- Foot of a free-standing gas cutting machine; it carries the column and stands on a table, not bolted down.
- The column's socket sits on top, centred on the column axis: flange Ø125, with a Ø60 spigot 6 mm long below it. Four M8 screws come up from underneath on a Ø96 circle, 90° apart.
- It stands on four M14 × 50 levelling screws, turned from above.
- Load: about 58 kg in all. The centre of mass can move up to 135 mm off the axis, in any direction (estimate).
- Plate being cut lies beside it on the table, so nothing may reach beyond 240 mm from the axis.
- Sparks, slag and grit.
- Five a year.

The centre of mass wanders 135 mm in any direction, so the line between neighbouring feet must lie further out than that. Four feet at 203 mm put it at 203 × cos 45° = 144 mm. That is only 9 mm to spare, and the rim round the feet already reaches 227 mm of the 240 allowed.

A cross on four such feet is not safe: 58 kg × 9.81 × 0.009 m is 5 N m, so at full reach a push of 6 N at the column's top, 0.8 m up, tips the machine with its torch alight. The base is therefore a full disc, Ø454 and 20 mm thick, on eight M14 levelling screws. The brief's 58 kg counts a cross of 9 kg; the disc adds 16 kg, which makes 74 kg in all and brings the centre of mass in to 58 × 135 / 74 = 106 mm. The line between feet moves out to 203 × cos 22.5° = 188 mm. With 82 mm to spare it takes a push of 74 × 9.81 × 0.082 / 0.8 = about 74 N. This gives up the cross's free corners, but stays within the 240 mm.

Four of the screws, 90° apart, level the machine; the four between them are then turned down until they touch the table. These are four more M14 × 50 screws than the brief names, and the parts list must have them.

The disc carries all eight feet at one radius, 45° apart, with 24 mm from each screw's centre to the rim.

It is laser cut from 20 mm S235 plate, then drilled and tapped. The thickness gives the M14 screws 20 mm of thread without welded nuts, and puts about 25 kg at the lowest point. The 60.4 mm centre hole takes the spigot loosely; four 9 mm holes pass the M8 screws.

The model, in build123d:

```python
"""Base."""

import math
from collections import namedtuple
from build123d import *

WELD_GAP = 0.4              # the centre hole's play round the socket's spigot, on the diameter
BASE_T = 20
FOOT_R = 203
BASE_D = 454
SOCKET_PILOT = 60
SOCKET_PCD = 96
Z = Vector(0, 0, 1)
PITCH = {3: 0.5, 4: 0.7, 5: 0.8, 6: 1, 8: 1.25, 10: 1.5, 12: 1.75, 14: 2, 16: 2}
TAP_DRILL = {3: 2.5, 4: 3.3, 5: 4.2, 6: 5, 8: 6.8, 10: 8.5, 12: 10.2, 14: 12, 16: 14}
CLEAR = {3: 3.4, 4: 4.5, 5: 5.5, 6: 6.6, 8: 9, 12: 13}


def polar(r, angle, z=0):
    return Vector(r * math.cos(math.radians(angle)), r * math.sin(math.radians(angle)), z)


def section(outside, inside=None):
    """The half section of a round piece about z."""
    inside = inside or [(0, outside[0][1]), (0, outside[-1][1])]
    points = [*outside, *reversed(inside)]
    points = [p for p, q in zip(points, points[1:] + points[:1]) if p != q]
    return Face(Wire.make_polygon([(r, 0, z) for r, z in points]))


Drilled = namedtuple("Drilled", "at along d depth tap tap_depth ream sink cbore", defaults=(None,) * 5)


def tapped(at, along, m, depth, through=False, **more):
    """A threaded hole. A blind one is drilled three pitches deeper than its thread."""
    return Drilled(Vector(at), along, TAP_DRILL[m], depth if through else depth + 3 * PITCH[m], m, depth, **more)


def cleared(at, along, m, depth, **more):
    return Drilled(Vector(at), along, CLEAR[m], depth, **more)


def drill(holes):
    """Cuts the holes from the part that is being built."""
    for h in holes:
        r = (h.tap or h.ream or h.d) / 2
        wall = [(r, 0), (r, -(h.tap_depth or h.depth))]
        if h.tap and h.depth > h.tap_depth:
            wall += [(h.d / 2, -h.tap_depth), (h.d / 2, -h.depth)]
        if h.cbore:
            wall[:1] = [(h.cbore[0] / 2, 0), (h.cbore[0] / 2, -h.cbore[1]), (r, -h.cbore[1])]
        if h.sink:
            wall[:1] = [(h.sink / 2, 0), (r, r - h.sink / 2)]
        tool = Solid.revolve(section(wall, [(0, 0), (0, -h.depth - 0.3 * h.d)]), 360, Axis.Z)
        add(tool.moved(Location(Plane(h.at, z_dir=-h.along))), mode=Mode.SUBTRACT)


SOCKET_SCREWS = [polar(SOCKET_PCD / 2, 90 * k) for k in range(4)]
FEET = [polar(FOOT_R, 45 * k) for k in range(8)]                            # with only four, a light push tips the machine
BASE_HOLES = [*(tapped(p + Z * BASE_T, -Z, 14, BASE_T, True) for p in FEET), *(cleared(p + Z * BASE_T, -Z, 8, BASE_T) for p in SOCKET_SCREWS)]


def base_outline():
    with BuildSketch() as s:
        Circle(BASE_D / 2)
        Circle((SOCKET_PILOT + WELD_GAP) / 2, mode=Mode.SUBTRACT)
    return s.sketch


with BuildPart() as p:
    extrude(base_outline(), BASE_T, dir=Z)
    drill(BASE_HOLES)

result = p.part
```
